Design the moving stem that carries the rubber sealing disc in our vacuum solenoid valves. A leak detector has six, so we need 3,600 a year. Each moves 3 mm, shut by a spring and opened by an armature.

Everything is measured from the seat, the flat floor of a chamber 24 mm wide. With the valve shut:
- The disc, 17 mm across, is glued in and has its back at 2.5 mm. Only its bead may touch the seat.
- The spring, 15.6 mm inside and 18.4 mm outside, stands between 4 mm and 30 mm, and must stay centred.
- The armature's foot is at 30 mm, with an M5 thread 10 mm deep. A cross hole in the armature vents the thread's blind end.

Gas flows round the stem's head to a port of up to 12 mm and must not be throttled. The coil pulls with up to 47 N cold; the spring gives 27 N shut and 31 N open. The stem works in high vacuum and in the magnet's field.

I turn the poppet in one piece from 304L. It needs no coating in vacuum, and being practically non-magnetic it doesn't lead flux out of the armature.

The head is 20 mm across, which leaves 2 mm all round in the chamber. That ring has π/4 × (24² − 20²) = 138 mm², more than the 113 mm² of a 12 mm port.

A recess 17 mm wide and 1.5 mm deep takes the disc. The metal rim then stays 1 mm off the seat, so only rubber touches it. The head is 3 mm thick and its back is the spring's seat; a 14.8 mm boss behind it centres the spring.

The stem is 8 mm thick and ends in a shoulder that butts against the armature and so sets the length. The M5 thread has a relief of 3.8 mm at its root, so that the shoulder seats flat. There the coil's 47 N give 47 / 11.3 = 4 MPa.

The model, in CadQuery:

```python
"""Valve poppet, shut. The seat lies at z = -32, and z points from it to the armature."""

import cadquery as cq

SEAT_DEPTH = 32
POPPET_D, POPPET_BACK, DISC_D, DISC_SINK, STEM_THREAD, STEM_RELIEF = 20, -28, 17, 1.5, (5, 8), (3.8, 1.5)
ARMATURE_Z = (-2, 31.5)

face, r, top, (d, length), (neck, relief) = 1 - SEAT_DEPTH, POPPET_D / 2, ARMATURE_Z[0], STEM_THREAD, STEM_RELIEF

result = (
    cq.Workplane("XZ")
    .polyline([
        (0, face), (r, face), (r, POPPET_BACK), (7.4, POPPET_BACK), (7.4, POPPET_BACK + 2), (4, POPPET_BACK + 4),
        (4, top), (neck / 2, top), (neck / 2, top + relief), (d / 2, top + relief),
        (d / 2, top + length - 0.5), (d / 2 - 0.5, top + length), (0, top + length),
    ])
    .close()
    .revolve(360, (0, 0), (0, 1))
    .faces("<Z").workplane()
    .circle(DISC_D / 2)
    .cutBlind(-DISC_SINK)
)
```
